- Job: hold the outer ring of a servo motor's rear bearing endways, and carry the encoder on the other face.
- Datum: shaft axis; angles counted anticlockwise, seen from the output end.
- Bracket: a round recess of 64.08 mm with a flat floor. It has M3 threads at radius 26.5 mm, at 60°, 170° and 300°.
- Bearing: a shim, 30 × 42 mm, lies on its outer ring and stands 0.02 to 0.07 mm above the recess floor. A snap ring round the outer ring seats on a shoulder in the bracket, which stops the bearing toward the output end.
- Encoder holder: a pilot 29.9 mm across and 2 long, and a peg of up to 2.4 mm at radius 20, 210°.
- Encoder screws: three M2.5 at radius 24.5, at 30°, 150° and 270°. They end here, 0.1 mm short of the far face; under each, the recess floor has a pit 3.3 mm across and 1 deep, for a tip that comes through.
- Load: 257 N endways, toward the encoder.
- The encoder's 0.5 mm optical gap is measured from this part.
- 30,000 a year.

This is a flat ring whose holes must agree with its rim, since the encoder is centred by it. A compound die cuts rim, bore and holes from DC01 in one stroke. Tapping, tumbling and zinc plating follow.

The rim is 64 mm, with 0.08 mm of play in the recess. The 30 mm bore takes the holder's pilot. The plate lies on the recess floor, while the shim under its inner part stands slightly proud. Tightening the three M3 screws springs the plate over the shim and so clamps the bearing.

It is 2.5 mm thick, which gives the M2.5 encoder screws about five turns of thread and leaves depth for the 2 mm pilot. Steel keeps those short threads sound.

The M3 holes are 3.4 mm. Their uneven angles let the plate go on in one position only, so the 2.5 mm peg hole always sets the encoder's angle.

The model, in OpenSCAD:

```openscad
// Bearing retainer. Presses through the shim on the rear bearing's outer ring,
// whose snap ring then seats in the bracket. Its back, z = 0, carries the encoder.

$fn = 96;

RETAINER_D = 64;
RETAINER_BORE = 30;
RETAINER_T = 2.5;
RETAINER_R = 26.5;
RETAINER_ANGLES = [60, 170, 300];
POST_R = 24.5;
POST_ANGLES = [30, 150, 270];
PEG_R = 20;
PEG_ANGLE = 210;
PEG_D = 2.5;

module polar(r, degrees) {
    rotate(degrees) translate([r, 0]) children();
}

module retainer() {
    linear_extrude(RETAINER_T)
        difference() {
            circle(d = RETAINER_D);
            circle(d = RETAINER_BORE);
            for (a = RETAINER_ANGLES)
                polar(RETAINER_R, a) circle(d = 3.4);
            for (a = POST_ANGLES)  // tapped M2.5
                polar(POST_R, a) circle(d = 2.5);
            polar(PEG_R, PEG_ANGLE) circle(d = PEG_D);
        }
}

retainer();
```
